Three of these screws carry the moving parts of a tonearm, so we need 6,000 a year. Each points into a bought cup bearing, whose five balls run on a 60 degree cone with its apex 1.5 mm inside the cup's mouth.

From that mouth outward: a yoke threaded M4 × 0.5 from 1 to 4.5 mm, a lock nut to 6.5 mm, then the yoke's outer face, which is in plain view. The fitter turns the screw until the play is just gone, holds it there, and tightens the nut.

Each point carries about 1 N, or 6 N when a finger tugs upward at the locked arm. Friction here goes straight into the groove, so the cone must be smooth, true to its thread, and proof against denting by the balls.

Balls on a soft cone would dent it, so the screw is stainless 420, hardened to 52 HRC. It is turned, threaded and slotted first; the point is ground after hardening, from stock left on it.

The cone has the bearing's 60 degrees. Its tip is cut flat at 0.6 mm across, so it cannot touch the cup's floor. It widens to 2.6 mm, which is 0.75 mm outside the mouth, so the balls always run on ground metal. A step 3 mm across then leads into the thread.

From apex to end it measures 8 mm: 1.5 in the cup and 6.5 outside, so it finishes flush with the yoke. A slot 1 mm wide and deep lets the fitter hold it while the nut is tightened.

The model, in CadQuery:

```python
"""Pivot screw, drawn finished: a 60 degree point with its apex at z = 0.
A stock above 0 draws the turned blank, not yet slotted, with that much left on the point's radius for grinding."""

from math import radians, tan
import cadquery as cq

PIVOT_THREAD = (4, 0.5)
PIVOT_L = 8
SLOT = 1
PIVOT_POINT = [(r, r / tan(radians(30))) for r in (0.3, 1.3)]

stock = 0

d, (tip, root) = PIVOT_THREAD[0], [(r + stock, z) for r, z in PIVOT_POINT]
result = (
    cq.Workplane("XZ")
    .polyline([
        (0, tip[1]),
        tip,
        root,
        (d / 2 - 0.5, root[1]),
        (d / 2, root[1] + 0.5),
        (d / 2, PIVOT_L - 0.3),
        (d / 2 - 0.3, PIVOT_L),
        (0, PIVOT_L),
    ])
    .close()
    .revolve(360, (0, 0, 0), (0, 1, 0))
)
if not stock:
    result = result.cut(
        cq.Workplane("XY", origin=(0, 0, PIVOT_L)).rect(SLOT, d + 1).extrude(-1)
    )
```
